Please design the bracket that holds one end of a moving cable conduit beside a robot's shoulder.

Take the midpoint between two M8 threads on the casting as zero. They lie 50 mm apart along x, on level bosses 22 mm across that stand well clear of the casting below. The conduit holder is a plastic block, 62 mm along x and 36 mm along y, with its centre at x = 52, y = 58. It sits level on top of the bracket, and two M6 screws 46 mm apart along x clamp it, with nuts underneath. The conduit leaves along +y.

About 1 kg of conduit and cable swings from the holder. Allow 100 N in any direction. The place gets weld spatter and dust. One per robot, 800 robots a year.

Bosses and holder are both level, so a flat plate does the job with no bend. It is laser cut from 4.76 mm S235 and powder coated against the shop's dirt.

The holder's centre lies outside both M8 screws, 27 mm to the side of the nearer one and 58 mm in front of it, so that screw's boss takes most of the load. The lever is √(27² + 58²) = 64 mm, which makes 100 × 64 = 6,400 N mm. If a strip only as wide as the boss took it all, 22 − 9 = 13 mm of plate would be left beside the hole, and the stress would be 6,400 × 6 / (13 × 4.76²) = 130 MPa. S235 yields at 235 MPa. By the same sum 4 mm sheet would carry that too, at 185 MPa, but 3 mm would yield, at 328 MPa. This one has more in hand and stays stiff under a swinging conduit.

The outline follows the two screw groups. A strip 28 mm wide lies along the bosses and widens on a slant to the holder's place, where it ends level with the block at y = 76 and 2 mm outside it on each side in x. The 9 mm and 6.6 mm holes are plain clearance holes, and they leave some play to align the conduit. All corners are rounded by 4 or 8 mm.

The part in OpenSCAD (millimetres):

```openscad
// Column bracket.

$fn = 96;
eps = 0.01;

// ISO 273, medium
CLEAR_6 = 6.6;
CLEAR_8 = 9;

BRACKET_SCREWS = [[-25, 0], [25, 0]];
BRACKET_T = 4.76;
CONDUIT_SPOTS = [[0, -23], [0, 23]];
COLUMN_CLAMP = [52, 58, 90];  // the holder's centre in x and y, and the heading of its conduit in degrees
COLUMN_BRACKET_SHAPE = [[-38, 14, 8], [-38, -14, 8], [42, -14, 8], [85, 36, 8], [85, 76, 4], [19, 76, 4]];

function unit(v) = v / norm(v);
function xy(corner) = [corner[0], corner[1]];

// The arc that rounds a convex corner (x, y, r), counterclockwise.
function corner_arc(before, corner, after) =
    let (
        here = xy(corner),
        r = corner[2],
        back = unit(xy(before) - here),
        on = unit(xy(after) - here),
        half = acos(back * on) / 2,
        middle = here + unit(back + on) * r / sin(half),
        start = atan2(back[0], -back[1]),
        sweep = 180 - 2 * half,
        steps = ceil($fn * sweep / 360)
    )
    [for (i = [0 : steps])
        let (a = start + sweep * i / steps)
        middle + r * [cos(a), sin(a)]];

module outline(corners) {
    n = len(corners);
    polygon([for (k = [0 : n - 1])
        each corner_arc(corners[(k + n - 1) % n], corners[k], corners[(k + 1) % n])]);
}

module rod(d, z0, z1) {
    translate([0, 0, z0])
        cylinder(d = d, h = z1 - z0);
}

module clamp_holes(x, y, heading) {
    translate([x, y, 0])
        rotate([0, 0, heading])
            for (spot = CONDUIT_SPOTS)
                translate(spot)
                    rod(CLEAR_6, -eps, BRACKET_T + eps);
}

module column_bracket() {
    difference() {
        linear_extrude(height = BRACKET_T)
            outline(COLUMN_BRACKET_SHAPE);
        for (spot = BRACKET_SCREWS)
            translate(spot)
                rod(CLEAR_8, -eps, BRACKET_T + eps);
        clamp_holes(COLUMN_CLAMP[0], COLUMN_CLAMP[1], COLUMN_CLAMP[2]);
    }
}

column_bracket();
```
